- Purpose: holds the hydraulic buffer that catches a runaway carriage at the end of a track.
- Datum: the outer face of the beam's wall, a 9.5 mm steel plate, to which the piece is fixed for good.
- Buffer: 64 mm diameter, 330 mm long, with an M20 stud 25 mm long. Its axis runs along the track, 90.9 mm off the wall.
- Blow: 4,500 J over a 100 mm stroke, so 45 kN along the buffer's axis, away from the carriage.
- Room: at full stroke the carriage's plate overlaps the buffer until 100 mm from its mounting face. That plate's inner side is 78.6 mm off the wall.
- Buffers are exchanged on site.
- Forty are needed a year.

A force of 45 kN at 90.9 mm tips the piece backward with 4.1 kN m. A plain upright 38.1 mm square would see 444 MPa at the wall, above the steel's yield. So the stop has a long foot that runs forward under the buffer, 285.6 mm in all. Over that length the same moment gives about 8 MPa at the joint, and the blow is spread along the thin wall.

The piece is one profile cut by plasma from 38.1 mm S355 plate and welded to the beam standing on edge. Where the upright leaves the foot the lever is 34 mm, and stress is 45,000 × 34/9,218 = 166 MPa.

The foot slopes from 49 mm high down to 15 mm at its toe, clear of the buffer and of the carriage's plate. An M20 thread through the upright takes the stud, so a worn buffer screws out. The cut edges are tumbled before welding.

The part in build123d (millimetres):

```python
"""Beam stop."""

from build123d import *

T38 = 38.1
RAIL_45 = dict(w=45, h=38, screw=12, sink=17, pitch=105, top=60, block=(171, 120), holes=(80, 100), tap=12)
RAIL_PAD_T = 18.6
SLIDE_T = 24.6
BUFFER = {"X": (64, 330, 100, 20), "Y": (50, 200, 60, 12), "Z": (50, 50, 0, 12)}
STOP_FOOT = 0.75
DOWN = (Align.CENTER, Align.CENTER, Align.MAX)


def side(y):
    """The plane at y with x and z as its axes; it looks toward -y."""
    return Plane.XZ.offset(-y)


def bore(plane, points, d, depth):
    with Locations(plane), Locations(*points):
        Cylinder(d / 2, depth, align=DOWN, mode=Mode.SUBTRACT)


def outline(points, radius=0):
    with BuildSketch() as sketch:
        area = sum(a[0] * b[1] - b[0] * a[1] for a, b in zip(points, [*points[1:], points[0]]))
        Polygon(*(points if area > 0 else points[::-1]), align=None)
        if radius:
            fillet(sketch.vertices(), radius)
    return sketch.sketch


LONG_REACH = RAIL_PAD_T + RAIL_45["top"] + SLIDE_T / 2


def footed_stop(reach, d, length, _, stud):
    """x is up from the structure; a foot under the buffer spreads the blow."""
    top, knee, toe = reach + d / 2 + 6, reach - d / 2 - 10, T38 + STOP_FOOT * length
    with BuildPart() as part:
        extrude(outline([(0, 0), (top, 0), (top, T38), (knee + 8, T38), (knee, T38 + 8), (15, toe), (0, toe)]), T38)
        bore(side(0), [(reach, T38 / 2)], stud, T38)
    return part.part


result = footed_stop(LONG_REACH, *BUFFER['X'])
```
